A camera head bolts on top of the robot's mast, and this piece is the seat between them. Use the head's pan axis as datum, x forward.

The mast is a 60 mm square aluminium tube with a 3 mm wall, centred at x = 22. The head stands on four spacers, 12 mm in diameter, at x ±37 and y ±53, each with an M5 bolt from above. A round connector with a 22 mm body hangs down into the tube at x = 8; two M3 screws hold its flange at y ±16.

Someone may push the head sideways with 100 N, 187 mm above the seat, and the picture must not wander afterwards. A separate cover keeps drips off. One per robot, 100 a year.

Nobody can reach under the seat with a spanner, so it must hold its own threads, and it must not shift on the tube. I weld an 8 mm plate of 6061-T6 to the tube. The outline is laser cut, then drilled and tapped.

The thickness comes from the threads: 8 mm gives M5 a grip of 1.6 diameters. Strength is no issue. The push puts 100 × 187/106 = 176 N on one pair of bolts, 23 mm outside the tube. On a section of 110 × 8 mm that bends the plate to 3.5 MPa.

The plate is 110 by 124 mm with 16 mm corners. It is set 6 mm forward, because the tube stands ahead of the pan axis. That leaves 9 mm in front of the tube for the weld and 12 mm behind the rear bolts.

The connector drops through a 22.5 mm hole, which lies wholly over the tube's hollow.

The model, in CadQuery:

```python
"""Mast plate."""

import cadquery as cq

SIDES = (-1, 1)  # right, left
MAST_PLATE_T = 8
BASE = (98, 130, 58)
BASE_SCREW = (37, 53)
HEAD_SOCKET_X = 8
HEAD_SOCKET_SCREW_Y = 16


result = (
    cq.Workplane("XY")
    .center(6, 0)
    .rect(BASE[0] + 12, BASE[1] - 6)
    .extrude(MAST_PLATE_T)
    .edges("|Z")
    .fillet(16)
    .cut(
        cq.Workplane("XY")
        .pushPoints([(a * BASE_SCREW[0], b * BASE_SCREW[1]) for a in SIDES for b in SIDES])
        .circle(5 / 2)
        .extrude(MAST_PLATE_T)
    )
    .cut(cq.Workplane("XY").center(HEAD_SOCKET_X, 0).circle(22.5 / 2).extrude(MAST_PLATE_T))
    .cut(
        cq.Workplane("XY")
        .pushPoints([(HEAD_SOCKET_X, s * HEAD_SOCKET_SCREW_Y) for s in SIDES])
        .circle(3 / 2)
        .extrude(MAST_PLATE_T)
    )
)
```
